A small indoor delivery robot has a rocking arm on each side that carries a drive wheel and a castor. We need the pin it rocks on, 4,000 a year. The pin passes through a steel bracket with two walls 3 mm thick, 59 mm apart inside, each with a 10 mm hole. Between them sits the arm, with two flanged plastic bushes of 10 mm bore, 7 mm long and 58 mm over their flanges. The arm swings 9 degrees either way. The pin carries about 330 N at rest and an estimated 3,000 N across it, 11 mm outward of the arm's middle, when the castor strikes a door sill. It sits close to a floor that is mopped daily, and for service it must come out sideways toward the robot's outside.

Plastic bushes want a smooth journal that doesn't rust under mop water, so the pin is stainless 303, which turns well and needs no plating that could wear off. The shank is 9.95 mm for the 10 mm bores.

The bushes' middles are 51 mm apart, so in a shock the outer end takes 3,000 × (25.5 + 11) / 51 = 2,150 N. From the middle of the wall to the middle of the bush is 1.5 + 0.5 + 3.5 = 5.5 mm, so bending is 2,150 × 5.5 / 96.7 mm³ = 122 MPa, which this steel bears.

A head of 16 × 3 mm stops against the outer wall. At the other end a groove of 8 mm diameter and 1.1 mm width takes a circlip that pulls off sideways. From head to groove is 65.6 mm, 0.6 more than the bracket's 65, so the clip never binds. Three millimetres of shank back up the groove, and a 0.8 mm chamfer leads the pin through the bushes.

The part in build123d (millimetres):

```python
"""Pivot pin."""

import math
from build123d import *

ARM_W = 56
PIN_D = 10
BUSH_FLANGE = 1
FORK_W = ARM_W + 2 * BUSH_FLANGE + 1
FORK_T = 3


def bends(points, closed=True):
    """Lines through points; a third number rounds that corner."""
    runs, spots = [], [Vector(*p[:2]) for p in points]
    for k, corner in enumerate(spots):
        radius = points[k][2] if len(points[k]) > 2 else 0
        if not radius:
            runs.append((corner, None, corner))
            continue
        back, on = (spots[k - 1] - corner).normalized(), (spots[(k + 1) % len(spots)] - corner).normalized()
        half = math.radians(back.get_angle(on)) / 2
        runs.append((corner + back * radius / math.tan(half), corner + (back + on).normalized() * radius * (1 / math.sin(half) - 1), corner + on * radius / math.tan(half)))
    edges = []
    for k, (start, middle, end) in enumerate(runs):
        if middle is not None:
            edges.append(Edge.make_three_point_arc(start, middle, end))
        following = runs[(k + 1) % len(runs)][0]
        if (closed or k + 1 < len(runs)) and (following - end).length > 1e-6:
            edges.append(Edge.make_line(end, following))
    return Wire(edges)


def polygon(points):
    return Face(bends(points))


def turned(points, place=Location()):
    """An outline of (radius, z), revolved about the z of a place."""
    with BuildPart() as body:
        revolve(Plane.XZ * polygon(points), Axis.Z)
    return place * body.part


def one(solid):
    """A plain body as a piece."""
    with BuildPart() as piece:
        add(solid)
    return piece.part


PIVOT_GRIP = FORK_W + 2 * FORK_T + 0.6
PIN_HEAD = (16, 3)
CLIP_GROOVE = (8, 1.1)
PIN_FIT, PIN_TIP, PIN_END = PIN_D - 0.05, 0.8, CLIP_GROOVE[1] + 3
grip = PIVOT_GRIP

r, groove, length = PIN_FIT / 2, CLIP_GROOVE[0] / 2, grip + PIN_END

result = one(turned([(0, -PIN_HEAD[1]), (PIN_HEAD[0] / 2, -PIN_HEAD[1]), (PIN_HEAD[0] / 2, 0), (r, 0), (r, grip), (groove, grip), (groove, grip + CLIP_GROOVE[1]),
                   (r, grip + CLIP_GROOVE[1]), (r, length - PIN_TIP), (r - PIN_TIP, length), (0, length)]))
```
